Four lead screws of 5 mm lead are turned by one central ring gear. This pinion drives one of them, and it also sets the height of that corner: with the ring standing still and the screw already at its height, it must go on within 0.05 mm of lift.

Datum: top face of the screw's bearing, on the axis. The ring has 76 teeth, module 2, 20°, at 96 mm centre distance, from z 19.4 to 32.4. The shaft is 14.98 mm, ends at z 31.4, and carries a 5 × 5 × 25 key standing 2 mm proud from z 3 to 28. The pinion also clamps the bearing's inner ring (20 to 29 mm diameter) under a washer whose face lies at z 33.4. A fixed 36 mm bore surrounds the shaft up to z 13.4, and a floor lies at z 18.4.

Peak torque is 10 N m, when an overrun drives the lift onto its stops; the teeth run greased. Yearly need: 1,200.

At 96 mm centres the ring calls for 20 teeth. One tooth is then 5 / 20 = 0.25 mm of lift, too coarse for the levelling asked. Three keyways at 120° solve it: 20 does not divide by three, so each keyway moves the mesh by a third of a tooth. The steps are 0.083 mm, or 0.042 mm either way.

The teeth are 14 mm wide and start 1 mm above the floor. A 27 mm hub reaches down 19.4 mm to clamp the bearing's inner ring without touching anything outside it. It clears the fixed bore by 4.5 mm and leaves 3.4 mm of wall at the keyways' corners.

Peak tooth force is 10 / 0.02 = 500 N, about 60 MPa at the root, so wear matters more than strength. Hence 42CrMo4, turned, hobbed, broached, hardened and ground. The teeth stand clear above the smaller hub, which lets the hob run out.

The model, in CadQuery:

```python
"""Screw pinion. Origin: on the axis, under the teeth, 19.4 above the brief's datum."""

import math
import cadquery as cq

MODULE, PRESSURE_ANGLE, BACKLASH, HOB_TIP = 2, 20, 0.08, 0.7
SCREW_TEETH = 20
EDGE = 0.5  # lead-in chamfer
SLIP = 0.04  # added to the keyway's width
COLLAR_D = 27
SEAT_D = 15
KEY_B = 5
KEY_T2 = 2.3
PLATFORM_T = 40
TOP = 225
UNDER = TOP - PLATFORM_T
FLOOR_T = 15
FLOOR = UNDER + FLOOR_T
BEARING_B = 20.6
BEARING_Z = 161
BEARING_TOP = BEARING_Z + BEARING_B
FACE_W, PINION_LIFT = 14, 1
HUB_H = FLOOR + PINION_LIFT - BEARING_TOP  # the hub reaches down to the bearing's inner ring
SCREW_KEYWAYS = 3  # each stands a third of a tooth further on, so a corner is levelled in steps of 0.08


def polar(r, angle):
    return r * math.cos(math.radians(angle)), r * math.sin(math.radians(angle))


def tip_diameter(teeth):
    return MODULE * (teeth + 2)


def gear_outline(teeth):
    """Involute spur teeth with the root that the hob's rounded tip leaves; one tooth lies on +x."""
    alpha, step, pitch_r, tip_r = math.radians(PRESSURE_ANGLE), 360 / teeth, MODULE * teeth / 2, tip_diameter(teeth) / 2
    depth = 1.25 * MODULE - HOB_TIP
    shift = (math.pi * MODULE / 2 + BACKLASH) / 2 - depth * math.tan(alpha) - HOB_TIP / math.cos(alpha)

    def on_root(lean):
        x, y = depth / math.tan(lean) + HOB_TIP * math.cos(lean), pitch_r - depth - HOB_TIP * math.sin(lean)
        return math.hypot(x, y), step / 2 - math.degrees(math.atan2(x, y) - (depth / math.tan(lean) - shift) / pitch_r)

    def on_flank(r):
        lean = math.acos(min(pitch_r * math.cos(alpha) / r, 1))
        return r, math.degrees((math.pi * MODULE / 2 - BACKLASH) / (2 * pitch_r) + math.tan(alpha) - alpha - math.tan(lean) + lean)

    root = [on_root(math.radians(lean)) for lean in (90, 55, 35, 25, PRESSURE_ANGLE)]
    flank = [on_flank(root[-1][0] + (tip_r - root[-1][0]) * k / 5) for k in range(1, 6)]
    (root_r, foot), (_, land) = root[0], flank[-1]
    outline = cq.Workplane("XY").moveTo(*polar(root_r, -foot))
    for middle in (k * step for k in range(teeth)):
        rising = [polar(r, middle - half) for r, half in root + flank]
        falling = [polar(r, middle + half) for r, half in reversed(root + flank)]
        outline = (
            outline.spline(rising[1:], includeCurrent=True)
            .threePointArc(polar(tip_r, middle), polar(tip_r, middle + land))
            .spline(falling[1:], includeCurrent=True)
            .threePointArc(polar(root_r, middle + step / 2), polar(root_r, middle + step - foot))
        )
    return outline.close()


teeth = SCREW_TEETH
bore = SEAT_D
hub_d = COLLAR_D
hub_h = HUB_H
keyways = SCREW_KEYWAYS

wheel = (
    gear_outline(teeth)
    .extrude(FACE_W)
    .union(cq.Workplane("XY").circle(hub_d / 2).extrude(-hub_h))
    .faces(">Z")
    .workplane()
    .hole(bore)
)
wheel = wheel.faces("<Z").edges().chamfer(EDGE)
wheel = wheel.faces(">Z").edges("%CIRCLE").edges(cq.selectors.RadiusNthSelector(0)).chamfer(EDGE)

slots = (
    cq.Workplane("XY")
    .polarArray(0, 0, 360, keyways)
    .box(bore / 2 + KEY_T2, KEY_B + SLIP, 4 * FACE_W, centered=(False, True, True))
)

result = wheel.cut(slots)
```
